A pool cleaner's drive shaft leaves its plastic motor case through a part that holds bearings and seals in line. Take the wet end as datum, depth inward.

The case has a seat 25.15 mm in diameter and 26.6 mm deep, which ends on a shoulder with a 17 mm hole. It's moulded, so don't count on it for a bearing fit. The joint with the case must be watertight at 0.5 bar.

It takes two 608 bearings (22 x 7), a DIN 472 circlip for a 22 mm bore, and two lip seals 8 x 22 x 5. The shaft has a 15.6 mm head on the dry side, so it's assembled with its bearings and enters from the wet end. Its pinion runs 0.4 mm outside the datum and pushes sideways with up to 119 N, centred 6.4 mm out. Chlorinated water. 20,000 a year.

Bearings and seals need a true, parallel bore, and a moulding has draft. So a turned sleeve brings the bore, and glue fills its loose fit in the case. It is 316, since its mouth stands in pool water.

One 22 mm bore takes everything from the wet end, cut in one chucking, so seals and bearings share an axis. The bearings go in first, against a 1.5 mm floor with a 17 mm hole that lets the shaft's head through. The circlip's groove, 1.1 mm wide, follows, then the seals, which keep water off bearings and clip.

The pinion overhangs the outer bearing's middle by 21 mm, and the bearings' middles are 7 mm apart. That bearing carries 119 x 28 / 7 = 480 N, about a third of its static rating.

Outside it is 25 mm, a wall of 1.5 mm, or 1 mm at the circlip's groove. Water pressure pushes it onto the case's shoulder, with 25 N at 0.5 bar, and so doesn't peel the bond.

The part in CadQuery (millimetres):

```python
"""Shaft housing. z = 0 is its mouth. One H7 bore takes two bearings 608 between its shoulder and a circlip, and both lip seals."""

import cadquery as cq

SEAT_D = 22
BEARING_W = 7
SEAL_W = 5
CIRCLIP_GROOVE, HOUSING_D, HOUSING_FLOOR, HOUSING_HOLE, HOUSING_LEAD = (23, 1.1), 25, 1.5, 17, 0.4  # DIN 472 22
SEAT_L = 2 * BEARING_W + CIRCLIP_GROOVE[1] + 2 * SEAL_W
HOUSING_L = SEAT_L + HOUSING_FLOOR

r, out, lead, (groove, width) = SEAT_D / 2, HOUSING_D / 2, HOUSING_LEAD, CIRCLIP_GROOVE
housing = (
    cq.Workplane("XZ")
    .polyline([
        (r + lead, 0), (out, 0), (out, lead - HOUSING_L), (out - lead, -HOUSING_L),
        (HOUSING_HOLE / 2, -HOUSING_L), (HOUSING_HOLE / 2, -SEAT_L), (r, -SEAT_L),
        (r, -2 * SEAL_W - width), (groove / 2, -2 * SEAL_W - width),
        (groove / 2, -2 * SEAL_W), (r, -2 * SEAL_W), (r, -1),
    ])
    .close()
    .revolve(360, (0, 0, 0), (0, 1, 0))
)

result = housing
```
